At each end of a climbing robot's cross shaft a pinion moves a vertical rack through 44.5 mm. The rack is 6 mm thick, has 20 degree teeth of module 1.125, and its pitch line lies 9 mm from the shaft's axis; the shaft is 5.4 mm round with flats at 3.7 mm, and a guide plate and a clip-on collar leave 5.8 mm along it. If one rack jams, the whole 0.43 N m of the drive can fall on one pinion, which pupils push on by hand; 2,000 a year are needed for indoor use.

A pitch radius of 9 mm at module 1.125 means 16 teeth. The full stroke is 44.5/9 = 4.9 rad, less than one turn, so wear is slight and strength decides.

With all the torque on one side a tooth takes 430/9 = 48 N. At the tooth's tip 43 N of this bend it, on a lever of 2.4 mm. A tooth that ran straight down to sharp corners would be 1.63 mm thick there, so over a face of 5.6 mm the root would see 6 x 43 x 2.4/(5.6 x 1.63²) = 42 MPa. Solid PETG carries some 45 to 50 MPa along its layers, which would leave next to nothing for the notch in the corners. So both corners of every tooth gap are rounded to a radius of 0.6 mm, which still clears the rack's tips. The tooth is then 1.78 mm thick where it is stressed most, 2.0 mm below the load, and sees 6 x 43 x 2.0/(5.6 x 1.78²) = 29 MPa, and half that when both sides share. The notch that is left in a rounded corner raises this some 1.4 times, to 41 MPa, so with one rack jammed the tooth holds, but by a narrow margin. The pinion is therefore printed flat and solid, with no layer joint across a tooth. It needs no hub, since plate and collar hold it endways with 0.2 mm of play.

The bore has 0.2 mm of slip on the shaft and a 0.3 mm lead-in at both mouths, so it can go on either way round. The tips are chamfered 0.6 mm, so that they slide into the rack.

CAD program (CadQuery, mm):

```python
"""Rack pinion."""

from math import acos, cos, pi, radians, sin, sqrt, tan
import cadquery as cq

GRID = 9
THIN = 3  # plates and collars
LEAD_IN = 0.3
SHAFT_D, SHAFT_FLAT = 5.4, 3.7
SLIP = 0.2  # of hubs on a shaft: its flats drive them, their neighbours keep them in place
PLAY = 0.2  # between faces that slide
MODULE, PRESSURE, BACKLASH = 1.125, 20, 0.2
GEAR_W, TOOTH_LEAD = GRID - THIN - 2 * PLAY, 0.6  # a gear with its hub or collar runs in one grid step
PINION = 16
ROOT_R = 0.6  # of the corners between the teeth, which sharp would be notches


def shaft_section(grow=0.0, z=0.0):
    """Round with two flats; the flats face y."""
    r, y = (SHAFT_D + grow) / 2, (SHAFT_FLAT + grow) / 2
    x = sqrt(r**2 - y**2)
    return (
        cq.Workplane("XY", origin=(0, 0, z))
        .moveTo(-x, -y)
        .lineTo(x, -y)
        .threePointArc((r, 0), (x, y))
        .lineTo(-x, y)
        .threePointArc((-r, 0), (-x, -y))
        .close()
    )


def keyed_bore(length, grow=SLIP):
    """The bore of a hub, from z = 0, with a lead-in at each mouth."""
    hole = shaft_section(grow).extrude(length)
    for mouth, inner in ((0, LEAD_IN), (length, length - LEAD_IN)):
        sections = [shaft_section(grow + 2 * LEAD_IN, mouth), shaft_section(grow, inner)]
        sections.sort(key=lambda section: section.plane.origin.z)
        hole = hole.union(cq.Workplane(obj=cq.Solid.makeLoft([s.val() for s in sections], True)))
    return hole


def gear_outline(teeth, module=MODULE, backlash=BACKLASH):
    """Involute teeth with rounded roots, the first on the x axis."""
    pitch = module * teeth / 2
    base, tip, root = pitch * cos(radians(PRESSURE)), pitch + module, pitch - 1.25 * module
    roll = lambda r: tan(acos(min(base / r, 1))) - acos(min(base / r, 1))
    half = lambda r: (pi * module - backlash) / 4 / pitch + roll(pitch) - roll(r)
    at = lambda r, angle: (r * cos(angle), r * sin(angle))
    step = 2 * pi / teeth
    turn = pi / 2 - acos(ROOT_R / (root + ROOT_R))  # from a flank to the end of its corner's arc
    foot, end = (root + ROOT_R) * cos(turn), half(base) + turn  # where that arc leaves the flank, and where it meets the root
    middle = (base + tip) / 2

    outline = cq.Workplane("XY").moveTo(*at(foot, -half(base)))
    for k in range(teeth):
        a = k * step
        outline = (
            outline.lineTo(*at(base, a - half(base)))
            .threePointArc(at(middle, a - half(middle)), at(tip, a - half(tip)))
            .threePointArc(at(tip, a), at(tip, a + half(tip)))
            .threePointArc(at(middle, a + half(middle)), at(base, a + half(base)))
            .lineTo(*at(foot, a + half(base)))
            .tangentArcPoint(at(root, a + end), relative=False)
            .threePointArc(at(root, a + step / 2), at(root, a + step - end))
            .tangentArcPoint(at(foot, a + step - half(base)), relative=False)
        )
    return outline.close()


teeth = PINION
width = GEAR_W

blank = (
    cq.Workplane("XY")
    .circle(MODULE * (teeth / 2 + 1) + PLAY)
    .extrude(width)
    .edges("%CIRCLE")
    .chamfer(TOOTH_LEAD + PLAY)
)

result = gear_outline(teeth).extrude(width).intersect(blank).cut(keyed_bore(width))
```
